Rain runs down the back of a charger's plastic head, where cables come out of a pocket and pass through a steel plate into the post. This seal must keep that water out of pocket and post.

Datum: the middle of the pocket's top edge; distances are downward.

- **Head:** the pocket's mouth is 98 mm wide and 62 mm high. The back round it is flat, but the head's lower end is an arc of 137.7 mm radius, centred 57 mm above the datum, and its edge is rounded by 6 mm.
- **Plate:** parallel to the back, 2 mm away. Its window is 92 mm wide, from 3 to 65 mm down. A rubber edge guard on the window's lower edge stands 1.5 mm into the gap and reaches 67.5 mm down.

The seal is fitted to the head at the factory, and is pressed when a lone fitter bolts the head on outdoors. −35 to +55 °C, IP54. We build 20,000 chargers a year, with one seal in each.

What matters here is a closed ring that is already in place when the fitter lifts the head. It is therefore cut from self-adhesive foam and stuck to the head's back.

Closed-cell EPDM stands rain and frost and needs little force. At 3 mm thick it is squeezed by a third in the 2 mm gap.

The opening is 98 mm wide, like the pocket, but 68 mm high, 6 mm more than the pocket. That takes it to 68 mm below the datum, just past the edge guard at 67.5. A ring that followed the pocket's own lower edge would lie on the guard and be held off the plate.

The band is 6 mm wide, which makes the piece 110 × 80 mm outside. Its lower outer corners have a 20 mm radius. Square ones would hang out beyond the head's edge; these lap about 4.5 mm onto its rounding, where the seal is to be tested.

A steel-rule die cuts it in one stroke.

The model, in CadQuery:

```python
"""Entry gasket. Keeps the rain that runs down the head's back out of the pocket and the post.

y points up, and the datum on the pocket's top edge is at y = -133. The face at z = 0 lies on the plate.
"""

import cadquery as cq

CABLE_WINDOW, CABLE_WINDOW_Y = (92, 62), -167  # in the head plate
SILL_Y = CABLE_WINDOW_Y - CABLE_WINDOW[1] / 2
POCKET_W = 98
POCKET_TOP = -133
POCKET_R = 14
ENTRY_FOAM_W, ENTRY_FOAM_T, ENTRY_FOAM_BOTTOM = 6, 3, SILL_Y - 3  # round the pocket and the edge guard, squeezed 33 % against the head plate


def entry_block(margin):
    width = POCKET_W + 2 * margin
    height = POCKET_TOP - ENTRY_FOAM_BOTTOM + 2 * margin
    return (
        cq.Workplane("XY", origin=(0, ENTRY_FOAM_BOTTOM - margin, 0))
        .box(width, height, ENTRY_FOAM_T, centered=(True, False, False))
        .edges("|Z").edges("<Y").fillet(POCKET_R + margin)
        .edges("|Z").edges(">Y").fillet(1 + margin / 2)
    )


result = entry_block(ENTRY_FOAM_W).cut(entry_block(0))
```
